When the robot turns beside a wall, its tail swings out, and the ends of the rubber-bladed water pickup would scrape along the wall. A free-turning roller at each end has to touch first. 3,000 a year.

Work from the underside of the bracket arm, z = 0, and the vertical axis of the pin below it. The pin is a shoulder screw: shoulder 8 mm across and 40 mm long, then a head 13 mm across and 5.5 mm high at its lower end. The arm reaches 8 mm outboard of the axis and 8 mm behind it, where it ends in a square corner. Inboard, a rubber blade's face stands 12.2 mm from it. At work the floor is 68 mm below the arm, and door sills are 10 mm high.

Turning against a wall with all the motors' torque presses the roller with about 580 N. It runs in dirty water, without grease, and must not mark skirting boards.

The diameter has a narrow window: more than 8 mm of radius to reach the wall before the arm's outer edge does, less than 12.2 to miss the blade. I take 22 mm across, which stands 3 mm proud of that edge and clears the rubber by 1.2 mm. But the arm's square rear corner is 11.3 mm from the axis, so with the robot at 45° to the wall it touches 0.3 mm ahead of the roller. A roller big enough to cover it would come within 0.9 mm of the rubber, so I keep 22 mm and ask the bracket's designer to round that corner to a radius of 8 mm; the roller then stands 3 mm proud of it too.

A tall roller meets both low skirtings and furniture feet, so it is 50 mm high and ends about 18 mm over the floor, clear of sills. That is longer than the pin, so the pin's head sinks into a counterbore of 14 × 10.4 mm from below, where it can't catch on anything. The 39.6 mm between counterbore and top leaves 0.4 mm of end play on the shoulder.

Acetal runs on a steel pin with water alone and doesn't swell much. Over the 8.2 mm bore, 580 N is only 1.8 MPa. It is turned from rod in one chucking, with 1 mm chamfers on both rims so they don't dig into paint.

The model, in CadQuery:

```python
"""Guide roller. z = 0 is its lower end, 50 to 50.4 mm below the arm's underside; z points up along the pin's axis."""

import cadquery as cq

GUIDE_D = 22
GUIDE_Z = (43, 93)  # heights of its ends over the floor with the pickup lifted; only their difference counts here
GUIDE_SINK = 10.4
GUIDE_BORES = (8.2, 14)

bore, sink, tall = GUIDE_BORES[0], GUIDE_BORES[1], GUIDE_Z[1] - GUIDE_Z[0]
roller = (
    cq.Workplane("XY")
    .circle(GUIDE_D / 2)
    .extrude(tall)
    .faces("<Z or >Z")
    .edges()
    .chamfer(1)
    .faces("<Z")
    .workplane(origin=(0, 0, 0))
    .cboreHole(bore, sink, GUIDE_SINK)
)

result = roller
```
